Three loose razor blades cut the grass under a robotic mower. They hang from a spinning disc, which is the piece to design.

Datum: the disc's lower face, on the motor's axis.
- Above it sits a metal adapter, 30 mm across, whose face is 4 mm up. It has two M5 threads 20 mm apart. The 8 mm motor shaft reaches down to the datum.
- Blades: 35 x 18 x 0.6 mm, reaching 24.6 mm from the pivot. Each swings under the disc on a screw with a 5 x 1 mm shoulder and an M4 thread 8 mm long. A blade with its screw weighs 4.3 g.
- Cutting circle: 220 mm.
- Room: 114 mm in radius; 15 mm upward outside the adapter.
- 3500 rpm, stopped by a motor brake within about 2 s, so inertia counts.
- In shade, wet. Production is 20 a year; blades are changed often.

With 24.6 mm of blade beyond the pivot, a 220 mm circle puts the pivots at 85 mm radius. A blade that hits something folds back almost to the disc's 93 mm edge.

Inertia decides the section. The web is only 3 mm thick; the hub has 4 mm, which matches the shaft's end. A rib, 6 mm wide and 5 mm high, runs to each pivot and starts 2 mm outside the adapter.

Each pivot has a boss, 20 mm across and 10 mm high, for a brass M4 insert, because plastic threads would not survive frequent blade changes. Blade and screw pull outward with about 52 N: over 5 x 8 mm of insert that is 1.3 MPa on average. They pull some 4 mm below the insert's middle, so at its mouth the pressure is about 1.3 x (1 + 6 x 4 / 8) = 5.2 MPa, which PETG bears.

The three bores are 4.6 mm, 0.4 mm less than the insert, which is melted in from below until it is flush with the disc's lower face. A 5 mm bore, as wide as the insert itself, would give it no grip, and insert, screw and blade could drop out at speed.

PETG is enough in the shade. The disc is printed flat and solid, so that it runs true. Spinning stresses it at the bore by about 0.83 x 1270 x 366² x 0.093² = 1.2 MPa; the blades and bosses, about 90 N at each pivot, add some 3 x 90 / (π x 85 x 3) = 0.3 MPa. An 8.2 mm hole centres it on the shaft; the M5 holes have play.

CAD program (CadQuery, mm):

```python
"""Cutting disc. A thin web, so that the brake stops it soon, with a rib to each blade's boss."""

import cadquery as cq

SIDES = LEFT, RIGHT = -1, 1
M5_HOLE = 5.5
BLADE_R = 85
INSERT = (4, 5, 8)
INSERT_PRESS = 0.4  # off the insert's diameter, for it is melted in
DISC_D = 186
DISC_T = 4
DISC_WEB = 3
DISC_HUB_D, DISC_BOSS, DISC_RIB = 40, (20, 10), (6, 5)
ADAPTER_D = 30
ADAPTER_BOLT_R = 10
MOTOR_SHAFT = (8, 26)
LEAD_IN = 0.5

rib_start = ADAPTER_D / 2 + 2
ribs = (
    cq.Workplane("XY")
    .polarArray(rib_start, 20, 360, 3)
    .box(BLADE_R - rib_start, *DISC_RIB, centered=(False, True, False))
)
bosses = (
    cq.Workplane("XY")
    .polarArray(BLADE_R, 20, 360, 3)
    .circle(DISC_BOSS[0] / 2)
    .extrude(DISC_BOSS[1])
)
hub = cq.Workplane("XY").circle(DISC_HUB_D / 2).extrude(DISC_T)

disc = (
    cq.Workplane("XY")
    .circle(DISC_D / 2)
    .extrude(DISC_WEB)
    .edges("%CIRCLE")
    .chamfer(0.5)
    .union(hub)
    .union(ribs)
    .union(bosses)
)

shaft_d = MOTOR_SHAFT[0] + 0.2
disc = (
    disc.copyWorkplane(cq.Workplane("XY", origin=(0, 0, DISC_T)))
    .cskHole(shaft_d, shaft_d + 2 * LEAD_IN, 90)  # centred by the motor's shaft
    .pushPoints([(s * ADAPTER_BOLT_R, 0) for s in SIDES])
    .hole(M5_HOLE)
    .copyWorkplane(cq.Workplane("XY", origin=(0, 0, DISC_BOSS[1])))
    .polarArray(BLADE_R, 20, 360, 3)
    .hole(INSERT[1] - INSERT_PRESS)
)

result = disc
```
